The leaf basket of a pond skimmer hangs by its upper rim in a collar and is turned about 18° to lock. Please design that rim, 50 a year. Heights are from the collar's seat.

- Collar: a flat seat between 250 and 255.2 across, in a recess 9 deep.
- Basket wall: an ABS tube 246 outside and 240 inside, whose upper end stands at 5.8.
- Funnel: it surrounds you with a 259 mm bore. Its 45° cone slopes down inward and begins at height 23.6, at that bore.

Leaves and water must slide from the cone into the basket without catching. With clogged leaves and trapped water, the basket pulls down with up to 200 N. It is lifted out through the funnel every week.

Leaves catch on steps, so the inside continues the funnel. The 45° line runs on across the gap and then bends with a 20 mm radius into the basket's 240 bore. That blend begins exactly at the wall's upper end, so the wall itself stays a plain tube.

The ring is turned from ABS, which bonds to the wall with solvent cement. A socket 246.2 across and 5.8 deep takes the wall with 0.1 for the cement. At 200 N the joint sees 200/(π × 246 × 5.8) = 0.04 MPa.

The outside is 254, which leaves 0.6 to the collar's recess and 2.5 to the funnel all round, so the basket turns and lifts freely. The lower face rests on the collar's seat over a band about 2 wide. The ring is 20.6 high.

CAD program (build123d, mm):

```python
"""Basket lip."""

import math
from build123d import *

LEAD_IN = 0.5
CEMENT = 0.1
OUTER_R, BAND_Z, BAND_H, RIM_R, FUNNEL_SLOPE = 250, 766, 111, 5, 45
HOOD_T = 12
THROAT_R = 120
THROAT_BLEND = 20
BASKET_Z = 593
BASKET_WALL = 3
BASKET_LIP_R = 127
BASKET_SEAT_DOWN = 9
HOOD_Z = BAND_Z - HOOD_T


def cone_z(r):
    """Height of the funnel's cone at a radius."""
    slope = math.radians(FUNNEL_SLOPE)
    return BAND_Z + BAND_H + (r - OUTER_R + RIM_R) * math.tan(slope) + RIM_R / math.cos(slope)


BLEND_L = THROAT_BLEND * math.tan(math.radians(90 - FUNNEL_SLOPE) / 2)
LIP_Z, BASKET_H, SOCKET_BORE_R = HOOD_Z - BASKET_SEAT_DOWN, cone_z(THROAT_R) - BLEND_L - BASKET_Z, THROAT_R + BASKET_WALL + CEMENT
LIP_SOCKET_H, LIP_H = BASKET_Z + BASKET_H - LIP_Z, cone_z(BASKET_LIP_R - LEAD_IN) - LIP_Z
BLEND_END = (THROAT_R + BLEND_L * math.cos(math.radians(FUNNEL_SLOPE)), LIP_SOCKET_H + BLEND_L * (1 + math.sin(math.radians(FUNNEL_SLOPE))))

with BuildPart() as lip:
    with BuildSketch(Plane.XZ):
        with BuildLine():
            Polyline(BLEND_END, (BASKET_LIP_R - LEAD_IN, LIP_H), (BASKET_LIP_R, LIP_H), (BASKET_LIP_R, 0), (SOCKET_BORE_R, 0), (SOCKET_BORE_R, LIP_SOCKET_H), (THROAT_R, LIP_SOCKET_H))
            RadiusArc((THROAT_R, LIP_SOCKET_H), BLEND_END, THROAT_BLEND)
        make_face()
    revolve()

result = lip.part
```
